- It fixes a gearmotor to a plate, and centres the cup that carries the outer end of the motor's pulley.
- Datum: the plate's rear face. The plate is 6 thick, with a slot 37.3 wide in which the drive slides 1 to tension a belt.
- Gearmotor, from the front: its face lies 3 in front of the datum, with a boss 22 x 2.5, a shaft 8 across and four M3 threads on a 28 circle.
- Cup, from behind: bore 46, outside 58.
- Three M3 screws on a 52 circle, at 0, 135 and 225°, clamp cup, this part and plate together.
- The pulley's hub, 22 across, begins 3 behind the datum. A 2.5 hexagon key must reach its set screws, 6.5 behind the datum.
- Peak torque 8 N m. Wet and cold. 30 a year.

Shaft and cup must share one axis, or the pulley's two supports fight each other. One turned piece of stainless 303 gives both seats, and it stays bare, so that no paint spoils the fits.

In front, a guide 37 across and 3 high slides in the plate's slot, and a 22.03 recess takes the gearbox's boss. Behind, a ring 45.97 across centres the cup.

That ring ends 4.5 behind the plate. The key's corners come to 5.1, so it just passes. Inside the ring the web stops at 2.5, which leaves 0.5 to the pulley's hub.

Four countersunk M3 screws hold the motor, their heads flush with the web's face. At 8 N m each takes 8 / (4 x 0.014) = 143 N. The 2 mm rim, 58 across like the cup, is clamped by the three long screws.

The model, in build123d:

```python
"""Motor flange. Lies on the plate at z = 0, and centres the gearbox's boss in front and the pulley carrier behind."""

import math
from build123d import *

PITCH = {3: 0.5, 4: 0.7, 5: 0.8, 6: 1, 8: 1.25}
CLEAR = {3: 3.4, 4: 4.5, 5: 5.5, 6: 6.6, 8: 8.5}
SINK = {d: 2.24 * d for d in PITCH}  # ISO 10642 heads
EDGE = 0.5  # usual chamfer
SPIN_SINK = 3
FLANGE_GUIDE, FLANGE_RIM, FLANGE_T, FLANGE_RING, FLANGE_RING_H, FLANGE_BORE = 37, 2, 2.5, 40, 4.5, 12
CARRIER_BORE = 46
SPIN_BOSS = 22
SPIN_SCREWS = [(14 * math.cos(math.radians(a)), 14 * math.sin(math.radians(a))) for a in (45, 135, 225, 315)]
CAN_D = 58
CAN_SCREWS = [(26 * math.cos(math.radians(a)), 26 * math.sin(math.radians(a))) for a in (0, 135, 225)]
DOWN = (Align.CENTER, Align.CENTER, Align.MAX)


def facing(origin, z, x=None):
    """A place whose z points along z."""
    return Plane(origin=origin, z_dir=z, x_dir=x).location


def turned(*corners):
    """Half section about Z through corners (diameter, z), or (diameter, z, chamfer)."""
    with BuildSketch(Plane.XZ) as section:
        Polygon(*[(d / 2, z) for d, z, *_ in corners], align=None)
        for d, z, *size in corners:
            if size:
                chamfer(section.vertices().sort_by_distance((d / 2, z, 0))[0], size[0])
    return section.sketch


def hole(d, depth):
    Cylinder(d / 2, depth, align=DOWN, mode=Mode.SUBTRACT)


def sunk(d, depth):
    """Countersunk clearance hole."""
    hole(CLEAR[d], depth)
    Cone(CLEAR[d] / 2, SINK[d] / 2, (SINK[d] - CLEAR[d]) / 2, align=DOWN, mode=Mode.SUBTRACT)


pilot, boss = CARRIER_BORE - 0.03, SPIN_BOSS + 0.03
with BuildPart() as flange:
    revolve(turned((FLANGE_BORE, 0), (boss, 0), (boss, SPIN_SINK, 0.3), (FLANGE_GUIDE, SPIN_SINK, EDGE), (FLANGE_GUIDE, 0), (CAN_D, 0, 0.3), (CAN_D, -FLANGE_RIM, 0.3),
                   (pilot, -FLANGE_RIM), (pilot, -FLANGE_RING_H, EDGE), (FLANGE_RING, -FLANGE_RING_H), (FLANGE_RING, -FLANGE_T), (FLANGE_BORE, -FLANGE_T)), Axis.Z)
    with Locations(*[facing((x, y, -FLANGE_T), (0, 0, -1)) for x, y in SPIN_SCREWS]):
        sunk(3, FLANGE_T + SPIN_SINK)
    with Locations(*CAN_SCREWS):
        hole(CLEAR[3], FLANGE_RIM)

result = flange.part
```
